Six combs form the sample wells in a cast gel. Each needs a bar that hangs across the gel tray and carries a toothed blade; 18,000 bars a year.

1. The tray's walls have facing slots, 15 mm deep, 5.35 mm wide at the floor and 5.65 mm at the top. At the slot floor the walls' inner faces are 150.6 mm apart and the outer faces 156.7 mm.
2. The slot floor must stop the bar, and the slots must keep it upright.
3. A lid passes 1.5 mm above the slots' top.
4. The blade, 1 to 2 mm thick, lies against one face. Two M4 thumbscrews with 6 mm shanks clamp it, 40.5 mm either side of the middle and 8 mm above the slot floor.
5. The screws are tightened by hand to about 100 N mm, many times over.
6. It is rinsed in water at up to 60 °C.

A plain bar does the job, moulded in PVC and then tapped. At 156 mm long it reaches 2.7 mm into each slotted wall without standing out beyond it. Its 15 mm height fills the slot, so the top is flush and clears the lid by 1.5 mm.

Thickness is settled from both sides. The slot allows 5.35 mm at its floor, and the screws want thread. At 5 mm the bar slides freely, and a 6 mm shank finds 5 mm of thread behind a 1 mm blade and 4 mm behind a 2 mm one. The M4 holes go right through, so a shank cannot bottom before it clamps.

The edges have 0.6° of draft for the mould, and the corners of its broad faces are rounded to 1 mm, to spare the fingers. What helps the ends into the slots is the slots' wider top, which leaves the 5 mm bar 0.65 mm of play. Rigid PVC has little margin above 60 °C, so hotter washing must be ruled out.

The part in FreeCAD (millimetres):

```python
"""Comb back. Lies flat: x along it, its top edge on y = 0, the blade's side up."""

import math

import FreeCAD as App
import Part
from FreeCAD import Vector

RIB_DRAFT = 0.6
M4 = 4
BACK_L, BACK_H, BACK_T, BACK_R = 156, 15, 5, 1
THUMB_Y, THUMB_DROP = 40.5, 7


def outline(z, inset):
    x, r = BACK_L / 2, BACK_R - inset
    cx, top, bottom = x - BACK_R, -BACK_R, BACK_R - BACK_H
    up = Vector(0, 0, 1)
    return Part.Wire([
        Part.makeLine(Vector(-cx, bottom - r, z), Vector(cx, bottom - r, z)),
        Part.makeCircle(r, Vector(cx, bottom, z), up, 270, 360),
        Part.makeLine(Vector(cx + r, bottom, z), Vector(cx + r, top, z)),
        Part.makeCircle(r, Vector(cx, top, z), up, 0, 90),
        Part.makeLine(Vector(cx, top + r, z), Vector(-cx, top + r, z)),
        Part.makeCircle(r, Vector(-cx, top, z), up, 90, 180),
        Part.makeLine(Vector(-cx - r, top, z), Vector(-cx - r, bottom, z)),
        Part.makeCircle(r, Vector(-cx, bottom, z), up, 180, 270),
    ])


hole = M4

draft_inset = BACK_T * math.tan(math.radians(RIB_DRAFT))
back = Part.makeLoft([outline(0, draft_inset), outline(BACK_T, 0)], True, True)
for x in (THUMB_Y, -THUMB_Y):
    back = back.cut(Part.makeCylinder(hole / 2, BACK_T + 2, Vector(x, -THUMB_DROP, -1)))

result = back
Part.show(result)
```
